Seal for the joint between a motor's rear shield and its cover. The joint is opened in service and must keep out dust and splashed water at up to 125 °C, with traces of gear oil. 8,000 are needed a year.

Measured from the motor's axis:
- Both faces are a cross, with outer corners R4 and notch roots R6. The shield is 120 mm across flats with arms 72 wide at its widest, but draft brings its face down to 119.2 and 71.2; the cover's face is 119.6 and 71.6.
- The shield's land begins 55.5 mm out at the arm ends and 32.5 mm from the centre line along the arm sides. It widens to 5.5 mm round each screw. At the notch roots the chamfered bore for the cover's spigot cuts it back to 50 mm from the axis.
- Four M5 screws at (53, −30) and each quarter turn pass through the land.
- A round spigot of 98.9 mm on the cover passes inside the seal at the notch roots.
- Metal contact holds the faces 0.8 mm apart.

The gap is fixed at 0.8 mm, so thickness alone sets the squeeze: 1 mm of sheet gives 20%, enough to seal without pushing the rubber off a narrow land. FKM keeps its spring at 125 °C and resists oil.

The part is flat, so a steel-rule die cuts outline and holes in one stroke. The outside is flush with the cover's face and stands 0.2 mm beyond the shield's. Squeezed to 0.8 mm, the rubber also bulges by about 0.5 mm on each side, so a thin black edge shows; the seal does not suffer from it. The strip is 4.5 mm wide at the arm ends and 3.5 mm along the sides. At the notch roots the inner edge is rounded widely, so it clears the spigot by 0.3 mm before it is squeezed and still leaves about 3.5 mm of rubber, 3 mm of it on the shield's land. Round the screws the land widens and the gasket follows it. The 5.2 mm holes fit closely on the M5 screws and locate the gasket while the cover goes on.

CAD program (FreeCAD, mm):

```python
"""Cover gasket."""

import math

import FreeCAD as App
import Part
from FreeCAD import Vector

SIDE = 120
ARM = 72
NOTCH_R = 6
HALF = SIDE / 2
WALL = 3
TIP_WALL = 4
COVER_SCREW = (53, -30)
REAR_EDGE_R = 4
COVER_BOSS_D = 10
GASKET_T = 1
GASKET_HOLE = 5.2


def four(point):
    """A point and its three fellows, a quarter turn apart."""
    x, y = point
    return [(x, y), (-y, x), (-x, -y), (y, -x)]


COVER_SCREWS = four(COVER_SCREW)


def outline(corners):
    """A face through the right-angled corners (u, v, radius), each of them rounded."""
    points = [Vector(u, v, 0) for u, v, r in corners]
    arcs = []
    for i, (u, v, r) in enumerate(corners):
        p = points[i]
        back = (points[i - 1] - p).normalize()
        ahead = (points[(i + 1) % len(points)] - p).normalize()
        middle = p + (back + ahead) * (r * (1 - math.sqrt(0.5)))
        arcs.append((p + back * r, middle, p + ahead * r))
    edges = []
    for i, (start, middle, end) in enumerate(arcs):
        edges.append(Part.Arc(start, middle, end).toShape())
        edges.append(Part.LineSegment(end, arcs[(i + 1) % len(arcs)][0]).toShape())
    return Part.Face(Part.Wire(edges))


def all_round(quarter):
    """The rounded corners of one quarter, and the same in the other three."""
    return [(*four(p)[k], r) for k in range(4) for p, r in quarter]


def cross_corners(edge_r, inset=0):
    """The cross-shaped outline of shields and cover."""
    tip, side = HALF - inset, ARM / 2 - inset
    return all_round([((tip, side), edge_r), ((side, side), NOTCH_R + inset), ((side, tip), edge_r)])


def room_corners(less, root_r, corner_r):
    """The inside of the cross, with the boss of a cover screw in one corner of each arm, smaller by less all round."""
    tip, side, boss = HALF - TIP_WALL - less, ARM / 2 - WALL - less, COVER_BOSS_D / 2 + less
    x, y = COVER_SCREW[0] - boss, COVER_SCREW[1] + boss
    return all_round([((x, -side), corner_r - less), ((x, y), 2.6 + less), ((tip, y), corner_r - less), ((tip, side), corner_r - less), ((side, side), root_r + less)])


GASKET_OUTSIDE, GASKET_INSIDE = cross_corners(REAR_EDGE_R, 0.2), room_corners(0.7, 9.1, 3.2)

gasket = outline(GASKET_OUTSIDE).extrude(Vector(0, 0, GASKET_T))
gasket = gasket.cut(outline(GASKET_INSIDE).extrude(Vector(0, 0, GASKET_T)))
for x, y in COVER_SCREWS:
    gasket = gasket.cut(Part.makeCylinder(GASKET_HOLE / 2, GASKET_T, Vector(x, y, 0)))

result = gasket
Part.show(result)
```
